- Carries a mower's cutter on the engine's crankshaft, below a belt pulley.
- Datum: the pulley hub's lower face; the shaft points down.
- Shaft: 25.4 mm, ending 42 mm below the datum. Its 6.35 mm key reaches 37 mm below.
- A 7/16 inch bolt in the shaft's end clamps cutter, hub and pulley together.
- Cutter: an 8 mm bar and a 4 mm blade, both 80 mm wide, with 11 mm holes on a 50 mm square. M10 × 25 bolts come from below. With bolt heads the stack is 23 mm thick.
- The deck's skirt ends 70 mm below the datum and must cover the bolt heads.
- 28 N m, 31 at peak, at 2,800 rpm, with shocks from stones. 600 a year.

Length comes first. The hub must be longer than the 42 mm of shaft, or the centre bolt would pull the cutter against the shaft's end and leave the hub loose. It can't exceed 47 mm, or bolt heads would show under the skirt. I take 46 mm.

The cutter seats on a flange of 98 mm, 12 mm thick. Its four holes are tapped M10 right through: the bolts have 13 mm left after the cutter, so they use the full thickness. Outside each hole, 8.6 mm of steel remains.

The boss is 48 mm, which leaves 8 mm over the keyway, and meets the flange in a 3 mm fillet. At 28 N m the key carries 2.2 kN, about 24 MPa on its flank, so there is plenty in hand for stones. C45 bar suits that. Flange face and bore are turned in one set-up, so the cutter runs true.

The part in CadQuery (millimetres):

```python
"""Blade hub. Its origin is in the flange's lower face, where the cutter seats; z points up, and the pulley hub's lower face is at z = 46."""

import cadquery as cq

CRANK_D = 25.4
CRANK_KEY = 6.35
BLADE_HUB_D, BLADE_HUB_L, BLADE_FLANGE_D, BLADE_FLANGE_T, BLADE_HUB_FILLET, BLADE_BOLT_SQUARE = 48, 46, 98, 12, 3, 50

barrel = cq.Workplane("XY").circle(BLADE_HUB_D / 2).extrude(BLADE_HUB_L)
keyway = cq.Workplane("XY").box(CRANK_D / 2 + CRANK_KEY / 2, CRANK_KEY, BLADE_HUB_L, centered=(False, True, False))

hub = (
    cq.Workplane("XY")
    .circle(BLADE_FLANGE_D / 2)
    .extrude(BLADE_FLANGE_T)
    .union(barrel)
    .faces("|Z")
    .faces(">Z[-2]")
    .edges(cq.selectors.RadiusNthSelector(0))
    .fillet(BLADE_HUB_FILLET)
    .faces(">Z")
    .workplane(origin=(0, 0, 0))
    .hole(CRANK_D)
    .faces(">Z")
    .edges()
    .chamfer(1)
    .cut(keyway)
    .faces("<Z")
    .workplane(origin=(0, 0, 0))
    .rarray(BLADE_BOLT_SQUARE, BLADE_BOLT_SQUARE, 2, 2)
    .hole(10)  # M10
)

result = hub
```
